An operator steers a hanging claw by a handlebar. One of these parts on each side fixes the handlebar to the claw's housing, and lets it come off for transport. The rear bolt is the datum.

- Housing: a flat upright wall with two M8 bolts at the same height, the front one 80 mm ahead.
- Handle bar: 20 mm square steel tube, lying flat on the part's outer face and joined to it for good. The centre of its upper end is 18 mm ahead of the rear bolt and 60 mm above it. From there it runs backward and down at 26°.
- The bolt heads must stay free for a socket.
- Load: a 200 N pull at the grip, in the wall's plane, 0.75 m from the bolts.
- 600 a year, painted, for outdoor use.

A flat plate between wall and tube does this job: 4 mm S235, laser-cut, 126 mm long and 96 mm high at its tallest. It needs no bend.

The pull makes 200 N × 0.75 m = 150 N m about the bolts. Over their 80 mm spacing that is 1.9 kN each, or about 59 MPa on the hole's edge.

The plate reaches 30 mm behind the rear bolt, so the tube laps it by some 53 mm. Its top edge slopes with the tube and stands about 2 to 5 mm above it, which gives the weld a ledge. The tube passes well over the bolts, so a socket reaches both heads.

Around the bolts there are at least 16 mm from hole centre to edge. Holes are 9 mm, and the corners are rounded to 5 mm, since hands come close.

The model, in build123d:

```python
"""Handle plate. x runs forward and y up; the origin lies 128 mm ahead of the rear bolt and 138 mm below it."""

from build123d import *

CLEARANCE = {4: 4.5, 8: 9, 10: 11, 12: 13.5, 16: 17.5, 20: 21}
CLAW_H = 190
CLAW_T = 4
BAR_TOP = (-110, 198)
BAR_BOLTS = ((-128, 138), (-48, 138))

(left, low), (right, _) = BAR_BOLTS
with BuildPart() as plate:
    with BuildSketch() as outline:
        Polygon((left - 30, low - 16), (right + 16, low - 16), (right + 16, CLAW_H), (BAR_TOP[0] + 6, BAR_TOP[1] + 20), (left - 30, BAR_TOP[1] - 10), align=None)
        fillet(outline.vertices(), 5)
        with Locations(*BAR_BOLTS):
            Circle(CLEARANCE[8] / 2, mode=Mode.SUBTRACT)
    extrude(amount=CLAW_T)

result = plate.part
```
